- Long middle piece of a post that holds a glassware shelf above an instrument's base; 400 a year.
- A turned plug closes each end for good. Each has a rim 16 mm across and 4 mm high, then a spigot 13.94 mm across and 8 mm long that goes into this piece. A 2.5 mm hole through the upper plug vents the post while it is welded; the shelf then covers it.
- From the outer face of one rim to that of the other: 410 mm.
- Load: 16 N downward, and up to 13.7 N sideways at the top, which bends the lower end with 5.6 N m.
- In plain view, wiped down, splashed with water and hexane. The joints with the rims should not show.
- Four of these go into an instrument that must stay light.

Two rims of 4 mm leave 402 mm for this piece, and it should match their 16 mm so that the joints can be polished flush. Stock polished tube of stainless 304 with a 1.2 mm wall does this at 0.18 kg; solid rod would weigh 0.64 kg.

Stock tube has a bore of 13.6 mm, too small for the spigots. After sawing, each end is faced and bored to 14 mm for a depth of 9 mm. The spigot then slips in with 0.06 mm of play and 1 mm spare at its end, and centres the rim for welding without filler. A 0.3 mm chamfer leads it in.

The bored part keeps 1 mm of wall, with a section modulus of 166 mm³. At 5.6 N m that gives 34 MPa, well inside what 304 bears.

The part in FreeCAD (millimetres):

```python
"""Post tube."""

import FreeCAD as App
import Part
from FreeCAD import Vector

POST_D = 16
POST_H = 410
POST_WALL = 1.2
POST_BORE = 14
POST_BORE_L = 9
POST_CHAMFER = 0.3
PLUG_RIM = 4
TUBE_L = POST_H - 2 * PLUG_RIM

tube = Part.makeCylinder(POST_D / 2, TUBE_L)
tube = tube.cut(Part.makeCylinder(POST_D / 2 - POST_WALL, TUBE_L))

for z in (0, TUBE_L - POST_BORE_L):
    tube = tube.cut(Part.makeCylinder(POST_BORE / 2, POST_BORE_L, Vector(0, 0, z)))

for z, direction in ((0, Vector(0, 0, 1)), (TUBE_L, Vector(0, 0, -1))):
    tube = tube.cut(
        Part.makeCone(POST_BORE / 2 + POST_CHAMFER, POST_BORE / 2, POST_CHAMFER, Vector(0, 0, z), direction)
    )

result = tube.removeSplitter()
Part.show(result)
```
